Turning at 10 rpm, this nut raises and lowers a valve stem with a Tr20 × 4 left-hand thread, its crests cut to 19.8 mm, and passes on 24 kN of thrust in both directions. All heights are from the floor of its housing. Below the floor is a guide bore, 35 mm across and 15 deep. One 35 × 52 × 12 mm thrust bearing stands on the floor; a second is held down from above by an adjustable retainer with a 35 mm bore, 13 mm high, which must keep the bearings' grease in. The drive comes from a hollow coupling whose face is at 63 and whose two dogs, 11.8 mm wide and 9 long, point down and bring 50 N m. The stem's tip passes right through. 2,000 a year.

A steel stem needs a softer partner that slides well, so the nut is turned from C360 brass.

A collar, 48 mm across and 10 thick, sits between the two bearings and takes thrust both ways. Its root shears at 24,000 / (π × 35 × 10) = 22 MPa. Short seats of 35.01 mm beside it grip the bearing washers, and the rest of the outside is 34.9 mm to run in its guides.

The thread is 35 mm long, or 8.75 turns. With 107 mm² a turn, 24 kN gives 26 MPa. Above it the bore opens to 22 mm to clear the stem.

A slot 12 mm wide and 9.5 deep across the top takes the dogs, which press on it with about 32 MPa. A groove of 31.7 mm diameter holds an O-ring against the retainer's bore.

The part in CadQuery (millimetres):

```python
"""Stem nut. Z = 0 is its lower end, 14 below the floor of its housing."""

from math import radians, tan
import cadquery as cq

FLANGE_D = 195
BODY_TOP = 122.5
CARRIER_RISE = 2.1
TEE_FLOOR = 25.4
STEM_D = 20
LEAD = 4
STROKE = 88
THREAD_FROM = 180
ROOT_W = 1.45
NUT_BORE = 16
FLANK = 15
GASKET_T = 2
YOKE_TOP = 157
CUP_FLOOR = 19
NUT_FOOT = 5
NUT_D, NUT_L, NUT_THREAD, COLLAR_H, DOG_W, DOG_H, SEAL_GROOVE = 35, 77, 40, 10, 12, 9, 55
B51107 = (35, 52, 12)
TIGHT = 0.01
PIPE_Z = FLANGE_D / 2
BONNET_Z = PIPE_Z + BODY_TOP + GASKET_T
CUP_Z = BONNET_Z + YOKE_TOP
CARRIER_Z = PIPE_Z + STROKE + CARRIER_RISE
STEM_Z, NUT_Z = CARRIER_Z + TEE_FLOOR, CUP_Z + NUT_FOOT
COLLAR_Z = CUP_FLOOR - NUT_FOOT + B51107[2]


def mirrored(half):
    return [*half, *[(u, -v) for u, v in reversed(half)]]


def turned(outside, inside):
    """A round piece from its outside and its bore, both listed upward."""
    return cq.Workplane("XZ").polyline(outside + inside[::-1]).close().revolve(360, (0, 0, 0), (0, 1, 0))


def thread_groove(body, root, crest, width, flank, lead, first, turns, left=False):
    """Cuts a helical groove about Z that begins on +X at the height first."""
    mouth = width / 2 + abs(crest - root) * tan(radians(flank))
    helix = cq.Wire.makeHelix(lead, lead, root, lefthand=left)
    one_turn = (
        cq.Workplane("XZ")
        .polyline(mirrored([(crest, mouth), (root, width / 2)]))
        .close()
        .sweep(cq.Workplane(obj=helix), isFrenet=True)
    )
    for k in range(turns):
        body = body.cut(one_turn.translate((0, 0, first + k * lead)))
    return body


NUT_RUN, NUT_SEAT, COLLAR_TOP = NUT_D / 2 - 0.05, (NUT_D + TIGHT) / 2, COLLAR_Z + COLLAR_H
NUT_OUT = [(NUT_D / 2 - 1, 0), (NUT_RUN, 1), (NUT_RUN, COLLAR_Z - 6), (NUT_SEAT, COLLAR_Z - 5), (NUT_SEAT, COLLAR_Z), (24, COLLAR_Z),
           (24, COLLAR_TOP), (NUT_SEAT, COLLAR_TOP), (NUT_SEAT, COLLAR_TOP + 5), (NUT_RUN, COLLAR_TOP + 6), (NUT_RUN, NUT_L - 1), (NUT_D / 2 - 1, NUT_L)]
NUT_IN = [(11, 0), (NUT_BORE / 2, 5), (NUT_BORE / 2, NUT_THREAD), (11, NUT_THREAD + 3), (11, NUT_L)]
NUT_GROOVE_FROM = (STEM_Z + THREAD_FROM - NUT_Z) % LEAD - LEAD
NUT_SEAL = (31.7, SEAL_GROOVE - 1.5, 3)  # root diameter, first flank, width


def ring(bore, outside, height):
    return cq.Workplane("XY").circle(outside / 2).circle(bore / 2).extrude(height)


nut = turned(NUT_OUT, NUT_IN).rotate((0, 0, 0), (0, 0, 1), 30)
nut = thread_groove(nut, STEM_D / 2 + 0.25, NUT_BORE / 2 - 0.3, ROOT_W, FLANK, LEAD, NUT_GROOVE_FROM, 12, left=True)
nut = nut.cut(ring(NUT_SEAL[0], NUT_D, NUT_SEAL[2]).translate((0, 0, NUT_SEAL[1])))
nut = nut.cut(
    cq.Workplane("XY", origin=(0, 0, NUT_L - DOG_H - 0.5))
    .box(2 * NUT_D, DOG_W, DOG_H + 0.5, centered=(True, True, False))
)

result = nut
```
